- Where it sits: on top of a lift propeller's hub, under the heads of the two screws that hold the propeller to its motor.
- Task: spread the screws' clamping force, so that the carbon-epoxy hub isn't crushed.
- Datum: the rotor's axis.
- Hub: flat, 22 diameter, 4.5 thick.
- Motor's centring stud: 4 diameter, standing 6 above the hub's lower face.
- Screws: two M3 × 10 button heads, 6 either side of the axis, heads 5.7 across.
- Loads: 36 N of thrust and 0.9 N m of torque at up to 7,000 rpm.
- Rain and sun; taken off whenever a propeller is changed.
- 400 a year.

Two small screw heads would press on 18 mm² each. A flat washer plate shared by both touches about 280 mm² of hub, but most of the force stays near the heads: spreading at 45° through 1.5 mm, it reaches a circle of 8.7 mm under each. Less the 3.4 mm hole that is about 50 mm² per screw, nearly three times the bare head's. The part is a disc with three holes, so it is cut by laser from aluminium 6061, then tumbled and anodised for the weather.

It is 20 mm in diameter, 1 mm inside the hub's edge all round, so it can't overhang if the holes' play lets it shift. At 1.5 mm thick it brings the stack to 6 mm, level with the top of the centring stud.

The middle hole is 4.2 mm and centres the plate on the 4 mm stud, which matters for balance at 7,000 rpm. The two screw holes are 3.4 mm on a 12 mm spacing. They leave 2.2 mm of metal toward the middle and 2.3 mm toward the rim, and the screw heads lie fully on the plate. The disc is symmetrical, so it fits either way up.

The part in build123d (millimetres):

```python
"""Propeller plate."""

from build123d import *

CLEAR_M3 = 3.4
PROP_BOLTS = 12
LIFT_HUB_D = 22
PROP_PLATE_T = 1.5


def circle_of(diameter, count, start=0):
    return [Rot(0, 0, start + 360 * k / count) * Pos(diameter / 2, 0) for k in range(count)]


with BuildPart() as plate:
    with BuildSketch():
        Circle(LIFT_HUB_D / 2 - 1)
        Circle(2.1, mode=Mode.SUBTRACT)
        with Locations(*circle_of(PROP_BOLTS, 2)):
            Circle(CLEAR_M3 / 2, mode=Mode.SUBTRACT)
    extrude(amount=PROP_PLATE_T)

result = plate.part
```
